On a servo motor's 22 mm shaft a mitre gear must sit at its exact mounting distance, with its back 47 mm from the point where the two gear axes cross. The shaft's shoulder, 29 mm across, lies 64 mm from that point, and this part fills the gap. An M6 screw in the shaft's end clamps gear and part against the shoulder with about 10 kN. The gear's back bears on a ring 26.8 mm across. A 6 mm wide key is already fixed in the shaft further out, under the gear, when the part is put on. It turns in grease at up to 2,700 rpm, and 300 are made a year.

Length is the size that counts: 64 - 47 = 17 mm, and any error goes straight into the gears' mesh. The spacer is a plain ring of tempered 42CrMo4, turned, parted off and then faced to length.

At 32 mm across it covers both the shoulder and the gear's back. The clamping force rests on the smaller of the two, a ring from 22 to 26.8 mm with 170 mm² of area beside the keyway, so the pressure is 10,000 / 170 = 59 MPa. The steel doesn't settle under that, and the screw keeps its tension.

The spacer carries no torque through the key, yet it needs a keyway. The key stands nearer the shaft's end, and the ring has to pass over it on the way to the shoulder. The keyway is broached through the full length.

The part in OpenSCAD (millimetres):

```openscad
// Mitre spacer. It sets the motor's mitre gear at its mounting distance; an end washer clamps both to the shaft's shoulder.

$fn = 96;

motor_shaft = 22;
key_width = 6;  // DIN 6885
key_depth = 2.8;  // in the hub, above the bore
shaft_shoulder = 8;
j6_motor_seat = -72;
mitre_back = 47;
mitre_spacer_d = 32;

mitre_spacer = -j6_motor_seat - shaft_shoulder - mitre_back;
eps = 0.01;


module tube(outside, inside, length) {
    difference() {
        cylinder(d = outside, h = length);
        translate([0, 0, -eps])
            cylinder(d = inside, h = length + 2 * eps);
    }
}

module keyway(bore, width, depth, length) {
    translate([0, -width / 2, -eps])
        cube([bore / 2 + depth, width, length + 2 * eps]);
}


difference() {
    tube(mitre_spacer_d, motor_shaft, mitre_spacer);
    keyway(motor_shaft, key_width, key_depth, mitre_spacer);
}
```
